- Turns the rotation of a small screw into the pull or push that bends a robot finger. 1,000 a year.
- Datum: where the screw's axis crosses the line of the rod pivots.
- Screw: M3 × 0.5, steel, greased. In the finger's open position it ends only 1.4 mm above the datum.
- Two rods, one on each side, hang on the part. They are 1.5 mm thick with 3.04 mm holes, and their inner faces are 4.9 mm apart. Housing walls outside them are 8.2 mm apart.
- In front and behind, guide walls 6.0 mm apart stop the part from turning.
- Below, the motor's flange comes within 3.1 mm of the datum at the end of travel.
- Force: 361 N along the screw, anywhere in the 10 mm stroke.

The part slides on a steel screw under load all day, so it is phosphor bronze. I turn the two pivots from bar, mill the flats between them and tap the middle.

The pivots are one piece with the nut and cross the screw's axis, so the rods' pull can't cock it. They are 3 mm in diameter and 8 mm over the ends, inside the 8.2 mm walls. Each carries 181 N. The 0.3 mm chamfer at its end leaves 1.25 mm of the rod's 1.5 mm to bear on, which makes 181 / (3 × 1.25) = 48 MPa.

The body is 4.8 mm wide between the rods and 5.92 mm deep, which leaves 0.08 mm in the guide. It is 5 mm high, so it stays 0.6 mm off the flange at the end of travel.

With the finger open, the screw fills only about 3.6 mm of the thread, or seven turns. At about 2.3 mm² a turn the pressure there is 22 MPa. That is the place to watch for wear.

The model, in CadQuery:

```python
"""Spindle nut. Around the spindle's axis, with its trunnions on x."""

import cadquery as cq

PIN_LEAD_IN = 0.3
CRANK_T = 4.8
SPINDLE_D = 3
ROD_PIN = 3
NUT_DEPTH = 6
NUT_H = 5
NUT_PLAY = 0.08
TRUNNION_SPAN = 8

trunnions = (
    cq.Workplane("YZ")
    .circle(ROD_PIN / 2)
    .extrude(TRUNNION_SPAN / 2, both=True)
    .edges("<X or >X")
    .chamfer(PIN_LEAD_IN)
)

nut = (
    cq.Workplane("XY")
    .box(CRANK_T, NUT_DEPTH - NUT_PLAY, NUT_H)
    .edges("|X")
    .fillet(0.5)
    .union(trunnions)
    .faces(">Z")
    .workplane(origin=(0, 0, 0))
    .hole(SPINDLE_D)
)

result = nut
```
